The door of a vacuum chamber is a steel plate, 500 mm wide, 340 mm high and 9.5 mm thick. Outside a central field of 410 x 260 mm, its back is milled down to leave 7 mm. Three hinges hold its left edge and two latches its right edge. Before pumping starts, a rubber seal pushes back with about 1.1 N per mm along a 442 x 292 mm rectangle. Unsupported, the door bows about 0.4 mm over the width of this rectangle, and the seal has only 1 mm of squeeze at that stage.

Design a stiffener for the front face:
- Four per door, 80 and 160 mm above and below the middle; 400 a year.
- Cut the bow to less than a tenth of a millimetre.
- A round window frame, 130 mm across, stands at the centre.
- Latch levers reach in from the right, 120 mm above and below the middle, and need room for fingers.
- People brush past it, so no sharp outer corners.

Stiffness grows fastest with height, so the stiffener is a strip of plate welded on edge. In 4.76 mm S235, 30 mm high, four of them raise the door's second moment of area from about 21,800 to 247,000 mm⁴. That is over eleven times stiffer where they stand full height, and over three and a half times at their tapered ends, and the bow falls to a few hundredths of a millimetre.

At 370 mm long, the rib covers the middle of the door, where the bending is greatest. The moment falls off towards hinges and latches, so the last 55 mm at each end taper from 30 to 17 mm. The corners at the ends are rounded to 4 mm, and the change of slope is eased with a 100 mm radius.

Being thin, the ribs leave about 75 mm between neighbours for a hand at the latch, and the middle pair passes clear of the window frame. The outline is a single laser cut, with no bending. It leaves the edges square, though, and the outer ones could cut a passing hand, so they are chamfered by 0.5 mm on both sides, ends included, before the ribs are welded on. Only the edges against the door stay square.

CAD program (build123d, mm):

```python
"""Rib, lying on its side; y = 0 is the edge welded to the door."""

from build123d import *

WALL = 4.76
RIB_LENGTH = 370
RIB_HEIGHT = 30
RIB_END = 17
RIB_TAPER = 55
RIB_BREAK = 0.5  # takes the sharpness off the outer edges

with BuildPart() as rib:
    with BuildSketch() as outline:
        end, knee = RIB_LENGTH / 2, RIB_LENGTH / 2 - RIB_TAPER
        Polygon((-end, 0), (end, 0), (end, RIB_END), (knee, RIB_HEIGHT), (-knee, RIB_HEIGHT), (-end, RIB_END), align=None)
        fillet(outline.vertices().group_by(Axis.Y)[1], 4)
        fillet(outline.vertices().group_by(Axis.Y)[-1], 100)
    extrude(amount=WALL)
    chamfer(rib.edges().filter_by(Axis.Z, reverse=True).sort_by(Axis.Y)[2:], RIB_BREAK)  # all but the two edges at the door

result = rib.part
```
